Each thermostat has four push keys, 8,000 a year in all, that pass a finger's press to a small switch. Measured back from the bezel's front face, the bezel is 1.5 mm thick with a 9.4 mm hole, and the switch's button, 3.5 mm across, waits at 4.0 mm and clicks after 0.25 mm at 1.6 N; in front lies a 0.5 mm film with a 9.8 mm hole. Neighbouring keys are 12 mm apart, no key may fall out or hold its switch down, and the plastic covers electronics that run unattended, so it must be flame-retardant.

The key is a round cap of 9 mm, 0.2 mm clear of the bezel all round, and stands 0.8 mm proud of the film, so it is still proud when it is pressed by its 0.25 mm. Its top edge is rounded to 0.5 mm.

A collar of 11 mm behind the bezel keeps it from falling out and leaves 1 mm to the next key. The collar sits 0.3 mm behind the bezel when the key rests on its switch. Without that float, a small error in height would hold the switch down.

Inside, the cap is cored to walls of 1.2 to 1.5 mm, so most of the face stays flat, and a central stem about 2.3 mm thick meets the button. Where the stem joins the face it is 2.4 mm thick against 1.5 mm, and can draw a shallow dimple in the middle. The key works all the same; if the dimple shows too much on the first mouldings, the stem must become a cross of ribs 0.8 mm thick. Flame-retardant ABS is moulded with the parting line and gate on the hidden collar.

The part in FreeCAD (millimetres):

```python
"""Key. A cored cap whose collar stays behind the bezel and whose stem rests on the switch.

z = 0 lies 3.5 mm behind the bezel's front face, and z points toward the user.
"""

import FreeCAD as App
import Part
from FreeCAD import Vector

BEZEL_T = 3.5
BEZEL_WALL = 1.5
LENS_T = 0.5
KEY_D = 9
KEY_PROUD = 0.8
KEY_COLLAR = 1
KEY_FLOAT = 0.3  # between collar and bezel, so that no tolerance holds a switch down
COLLAR_TOP = BEZEL_T - BEZEL_WALL - KEY_FLOAT
DISPLAY_TOP = -5.5
SWITCH_H = 5


def profile(points):
    """Half section of a round piece, as (radius, z)."""
    return Part.Face(Part.makePolygon([Vector(x, 0, z) for x, z in points + points[:1]]))


r, top, collar, tip = KEY_D / 2, BEZEL_T + LENS_T + KEY_PROUD, COLLAR_TOP, DISPLAY_TOP + SWITCH_H
key = profile([(0, tip), (1.1, tip), (1.2, top - 1.5), (r - 1.3, top - 1.5), (r - 1.2, collar - KEY_COLLAR), (r + KEY_COLLAR, collar - KEY_COLLAR), (r + KEY_COLLAR, collar),
               (r, collar), (r, top), (0, top)]).revolve(Vector(0, 0, 0), Vector(0, 0, 1), 360)
key = key.makeFillet(0.5, [e for e in key.Edges if e.CenterOfMass.z > top - 0.01])

result = key
Part.show(result)
```
